Our hand carts need a short leg between the frame and each castor. The frame's underside is 375 mm above the floor, made of 60 mm square steel tube with 3 mm walls. Each leg stands under a corner where two tubes meet, its middle 50 mm in from both outer edges.

The castor is a bought type. Its collar, 90 mm square, lies 165 mm above the floor. From there a square insert, 72 mm wide and 40 mm long, goes up into the leg and is spread by its own screw until it grips.

Each leg carries up to 1.5 kN. Hitting a floor joint can add 500 N sideways at the wheel. Castors must be replaceable. There are 320 legs a year.

The castor's insert decides the shape: a square tube with 72 mm inside. I take 80 x 80 x 4 in S235, a standard section with just that inside width, so nothing has to be machined.

The length is the gap from collar to frame, 375 - 165 = 210 mm, sawn square at both ends. The 80 mm outside stays within the 90 mm collar, so the whole rim bears on it.

The sideways knock acts 375 mm below the weld: 188 N m. On about 27,800 mm³ that is under 7 MPa. At the weld itself less of the section counts: the leg is wider than the frame's tubes, and 30 x 30 mm of its inner corner stands free. The rest of the rim sees under 15 MPa there, so strength does not govern. The 4 mm wall follows from the insert, and resists its spreading.

The leg is welded under the frame wherever its rim meets the tubes, and painted. The castor goes in afterwards and comes out by loosening its screw.

The part in CadQuery (millimetres):

```python
"""Cart leg, upright: z = 0 is its lower end, on the castor's collar, 165 mm above the floor."""

import cadquery as cq

CART_DECK = 440
CART_TUBE = 60
CASTOR_HIGH = 165
CART_PLATE_THICK = 5

w, h, wall = 80, 80, 4
length = CART_DECK - CART_PLATE_THICK - CART_TUBE - CASTOR_HIGH
corner_radius = 2 * wall

outside = (
    cq.Workplane("XY")
    .rect(w, h)
    .extrude(length)
    .edges("|Z")
    .fillet(corner_radius)
)
inside = (
    cq.Workplane("XY")
    .rect(w - 2 * wall, h - 2 * wall)
    .extrude(length)
    .edges("|Z")
    .fillet(corner_radius - wall)
)

result = outside.cut(inside)
```
